The lower of two stacked modules gives off 12 W, and its only cooling is a flat duct above it. Design the sink for that duct. Sizes in mm: x rearward from the receptacle's mouth, z up from the duct's floor, a plate 0.25 thick.

- Duct 18.65 wide and 6.7 high, from x 0.25; connector keys begin at x 58.4. At x 11.7 catches stand 0.4 into it from both sides.
- Window in the floor 13.2 wide from x 18; a module stop stands at x 48.
- The module's top runs 0.2 to 0.4 below the plate. It enters from the front and must lift the sink by 0.2 to 0.4; the sink may rise 0.5 at most.
- Without a module, the sink rests on the plate.
- Two springs, 3.8 wide, press at x 21.3 and 45.8, on seats at z 4.6.
- Air 0.5 l/s at 35 °C with 250 Pa; module case 70 °C at most.
- 200,000 a year.

35 K for 12 W allows 2.9 K/W, in a duct only 6.7 high. That calls for many thin fins: 18 of 0.2 at a pitch of 1, with about 9,100 mm² of side. Skiving makes them from a flat bar of aluminium 6063-T6, which is then anodised. The estimate is 2.3 K/W at 250 Pa, still to be tested.

The sink is 17.2 wide, so only 0.7 is open at each side for air to slip past, and 0.3 at the catches. At 5.8 high it clears the duct's roof by 0.9, and by 0.4 at full lift.

A pedestal of 12.9 × 29.7 reaches 0.6 below the plate, so modules lift it by the 0.2 to 0.4 asked for. Its front is a 30° ramp that starts level with the plate's underside.

Two cuts, 4 wide, lower the fins to 4.6 as seats for the springs. They and the pedestal are milled with the fins filled with wax, so that these don't bend.

CAD program (FreeCAD, mm):

```python
"""Inner heat sink."""

from math import radians, tan

import FreeCAD as App
import Part
from FreeCAD import Vector

PORT_W = 18.65
PORT_H = 8.8
MODULE_H = 8.5
FLAP_TIP = 18.1
STOP_X = FLAP_TIP + 29.9
T = 0.25
HALF_W = PORT_W / 2 + T
WINDOW_X, WINDOW_W = 18, 13.2  # in the duct's floor
TABS_X = (21.3, 45.8)
TOP_H = 8.8
LIFT = 0.3
SINK_PLAY, RAMP_H, RAMP_ANGLE = 0.15, 0.6, 30
PEDESTAL_X, PEDESTAL_W = (WINDOW_X + SINK_PLAY, STOP_X - SINK_PLAY), WINDOW_W - 2 * SINK_PLAY
PEDESTAL_H = T + PORT_H - MODULE_H + LIFT
INNER_SINK_X = (2, 58)
INNER_BASE = 1.1
INNER_H = 5.8
INNER_FINS, INNER_FIN_T, INNER_PITCH = 18, 0.2, 1  # skived, and nearly as wide as the duct, so that little air goes round them
INNER_W = (INNER_FINS - 1) * INNER_PITCH + INNER_FIN_T
SEAT_W, SEAT_H = 4, 4.6  # cuts in the fins for the springs

(start, end), (front, rear) = INNER_SINK_X, PEDESTAL_X
length = end - start

profile = [
    Vector(x, -PEDESTAL_W / 2, z)
    for x, z in [
        (front, 0),
        (front, RAMP_H - PEDESTAL_H),
        (front + RAMP_H / tan(radians(RAMP_ANGLE)), -PEDESTAL_H),
        (rear, -PEDESTAL_H),
        (rear, 0),
        (front, 0),
    ]
]
pedestal = Part.Face(Part.makePolygon(profile)).extrude(Vector(0, PEDESTAL_W, 0))

fins = [
    Part.makeBox(
        length, INNER_FIN_T, INNER_H - INNER_BASE,
        Vector(start, i * INNER_PITCH - INNER_W / 2, INNER_BASE),
    )
    for i in range(INNER_FINS)
]

seats = [
    Part.makeBox(SEAT_W, 2 * HALF_W, TOP_H, Vector(x - SEAT_W / 2, -HALF_W, SEAT_H))
    for x in TABS_X
]

# The underside of the base is at 0
base = Part.makeBox(length, INNER_W, INNER_BASE, Vector(start, -INNER_W / 2, 0))
result = base.multiFuse(fins + [pedestal]).cut(seats).removeSplitter()
Part.show(result)
```
